A low steel guard with a brush strip runs round the nose of a floor scrubber. One hanger on each side carries its rear end from the chassis. Heights are from the floor, widths from the machine's centre plane.

- The chassis plate's underside is 295 mm high, and its edge is 243 mm out.
- A 12 mm pin across the machine, 168 mm high, joins guard and hanger. The guard's outer face, 310 mm out, bears on the hanger.
- A water tank fills the space further out than 248 mm and higher than 209 mm.
- The guard weighs about 3 kg. Allow 150 N of side push at the pin; a bolt at the nose takes thrust from ahead.
- Splashing water and detergent reach the part.
- Make 600 a year.

The tank blocks the straight way from the pin to the chassis, so the hanger has to step around it. It is one strip of S235, 44 mm wide and 4 mm thick, laser cut and folded twice.

The lower leg lies against the guard, 310 to 314 mm out, with a 12.3 mm hole for the pin. The strip then turns inward. The top of this step is 205 mm high, 4 mm below the tank. The second fold turns it up again at 237 to 241 mm out, inside the tank and under the chassis plate, where its upper edge can be welded before powder coating.

Side push bends the strip most at that weld, 127 mm above the pin: 150 × 127 / (44 × 4² / 6) = 162 MPa, under the yield of 235 MPa. A harder knock than about 217 N will bend it.

Both folds have a 4 mm inside radius, equal to the thickness. The lower end is rounded about the pin.

CAD program (build123d, mm):

```python
"""Guard hanger."""

import math
from build123d import *

X, Y, Z = Vector(1, 0, 0), Vector(0, 1, 0), Vector(0, 0, 1)
CUT = Mode.SUBTRACT
CHASSIS_UNDER = 295
GUARD_FLAT = 62
GUARD_R = 245
GUARD_T = 3
GUARD_HALF = GUARD_FLAT + GUARD_R + GUARD_T
GUARD_PIN = (405, 168)
HANGER_T = 4


def outline(corners, grow=0):
    """A face through corners (u, v) or (u, v, radius), offset all round by grow."""
    points = [Vector(c[0], c[1]) for c in corners]
    hand = math.copysign(1, sum(a.cross(b).Z for a, b in zip(points, points[1:] + points[:1])))
    bends = []
    for k, p in enumerate(points):
        a, b = (p - points[k - 1]).normalized(), (points[(k + 1) % len(points)] - p).normalized()
        turn = math.atan2(a.cross(b).Z, a.dot(b))
        p += (a + b).cross(Z) * (hand * grow / (1 + a.dot(b)))
        r = max((corners[k][2] if len(corners[k]) > 2 else 0) + grow * math.copysign(1, turn * hand), 0)
        run = r * math.tan(abs(turn) / 2)
        bends.append((p - a * run, p + (b - a).normalized() * (r / math.cos(turn / 2) - r), p + b * run))
    edges = []
    for (start, middle, end), after in zip(bends, bends[1:] + bends[:1]):
        if (end - start).length > 1e-6:
            edges.append(Edge.make_three_point_arc(start, middle, end))
        if (after[0] - end).length > 1e-6:
            edges.append(Edge.make_line(end, after[0]))
    return Face(Wire(edges))


def sketch_plane(axis, level):
    """Sketches across x are drawn in (y, z), across y in (x, z), across z or on a plane in (x, y)."""
    if isinstance(axis, str):
        return {"x": (Plane.YZ.offset(level), X), "y": (Plane.XZ.offset(-level), Y), "z": (Plane.XY.offset(level), Z)}[axis]
    plane = axis if isinstance(axis, Plane) else Plane(axis)
    return plane.offset(level), plane.z_dir


def pad(axis, corners, start, end, mode=Mode.ADD):
    """Sketches an outline and extrudes it along an axis from start to end."""
    plane, way = sketch_plane(axis, start)
    extrude(plane * outline(corners), amount=end - start, dir=way, mode=mode)


def rounds(axis, centres, d, start, end, mode=Mode.ADD):
    """Sketches circles and extrudes them along an axis from start to end."""
    plane, way = sketch_plane(axis, start)
    with BuildSketch(plane) as sketch:
        with Locations(*centres):
            Circle(d / 2)
    extrude(sketch.sketch, amount=end - start, dir=way, mode=mode)


def holes(axis, centres, d, start, end):
    rounds(axis, centres, d, start, end, CUT)


def bend_axis(plane, start, end, t, angle, r=None):
    a, b = (plane.from_local_coords(p) for p in (start, end))
    r = t if r is None else r
    return Axis(a + plane.z_dir * (t + r if angle > 0 else -r), (a - b) * angle)


def folded(plane, start, end, t, angle, r=None):
    """The plane of a flange: x runs along the bend from start, -y away from it."""
    a, b = (plane.from_local_coords(p) for p in (start, end))
    axis = bend_axis(plane, start, end, t, angle, r)
    return Plane(Vertex(a).rotate(axis, abs(angle)).center(), x_dir=b - a, z_dir=plane.z_dir.rotate(axis, abs(angle)))


def fold(plane, start, end, t, angle, r=None):
    """Bends sheet along its edge from start to end, the sheet lying to the left; a positive angle folds up. Gives the flange's plane."""
    a, b = (plane.from_local_coords(p) for p in (start, end))
    revolve(Face(Wire.make_polygon([a, b, b + plane.z_dir * t, a + plane.z_dir * t])), bend_axis(plane, start, end, t, angle, r), abs(angle))
    return folded(plane, start, end, t, angle, r)


def flange(length, depth, r=0):
    """The outline of a plain flange on the plane that fold gives."""
    return [(0, 0), (0, -depth, r), (length, -depth, r), (length, 0)]


t, half = HANGER_T, 22
with BuildPart() as part:
    face = Plane((0, GUARD_HALF + t, 0), x_dir=X, z_dir=-Y)
    pad(face, [(-half, 197), (-half, GUARD_PIN[1] - 22, 21), (half, GUARD_PIN[1] - 22, 21), (half, 197)], 0, t)
    holes(face, [(0, GUARD_PIN[1])], 12.3, 0, t)
    step = fold(face, (half, 197), (-half, 197), t, 90)
    pad(step, flange(2 * half, 61), 0, t)
    pad(fold(step, (0, -61), (2 * half, -61), t, -90), flange(2 * half, CHASSIS_UNDER - 209), 0, t)

result = part.part
```
